- End plate of a welded bracket that hangs a hydraulic motor on a hot compound pump.
- Datum: the shaft's axis on the pump's flange face.
- Pump: round spigot of 49.96 mm; two M8 threads, seen from the pump one 22 mm left and 28 mm up, one 22 mm right and 28 mm down. Screws are M8 × 20.
- Two tie plates, 56 mm wide and 8 mm thick, run from this plate to the motor's plate. Their inner faces lie 56 mm above and below the axis.
- A 48 mm coupling turns between the ties; both shafts must stay in line.
- Room beside the plate, seen from the pump: on the left a sheet casing 40 mm from the axis, on the right the kettle's hot oil jacket 44 mm from it. The plate touches neither. Beside the coupling the casing has an opening, which ends 39 mm short of the plate.
- Torque up to 57 N m. The pump runs at 180 °C, at most 220 °C.
- Two yearly.

Alignment rules this part. Welding pulls a bracket out of true, so the plate is laser-cut from S235 with extra thickness. It is faced to 8 mm and bored only after the bracket is welded, in line with the motor's seat. The 50 mm bore is H7 and centres on the pump's spigot, so the screws need not locate anything and have 9 mm clearance holes.

The two screws sit 35.6 mm from the axis and share 57 N m as 800 N each, which M8 holds by friction. With 8 mm of plate, a 20 mm screw keeps 12 mm in the pump's thread.

The outline is 72 × 136 mm. The height takes both ties and leaves 4 mm outside each for a weld. The width covers the 56 mm ties with 8 mm to spare on each side, and leaves 4 mm to the casing. The bracket's sides stay open, so through the casing's opening a socket on a short extension reaches the screw heads, and a key the coupling's screw. A flat spanner on the heads would meet the casing.

CAD program (CadQuery, mm):

```python
"""Pump rib. Screwed to the pump and clear of jacket and casing, so that the motor goes with the pump.

Origin on the shaft's axis, in the face toward the motor; the pump's flange face is z = 8, and y points up.
"""

import cadquery as cq

CLEAR = {3: 3.4, 4: 4.5, 5: 5.5, 6: 6.6, 8: 9, 10: 11, 12: 13.5, 14: 15.5}
RIB_T = 8
RIB = (72, 136)
PUMP_SPIGOT = 50
GEAR_PUMP_BOLTS = ((-22, 28), (22, -28))

rib = (
    cq.Workplane("XY")
    .box(*RIB, RIB_T, centered=(True, True, False))
    .faces(">Z")
    .workplane(origin=(0, 0, RIB_T))
    .hole(PUMP_SPIGOT)  # H7
    .pushPoints(GEAR_PUMP_BOLTS)
    .hole(CLEAR[8])
)

result = rib
```
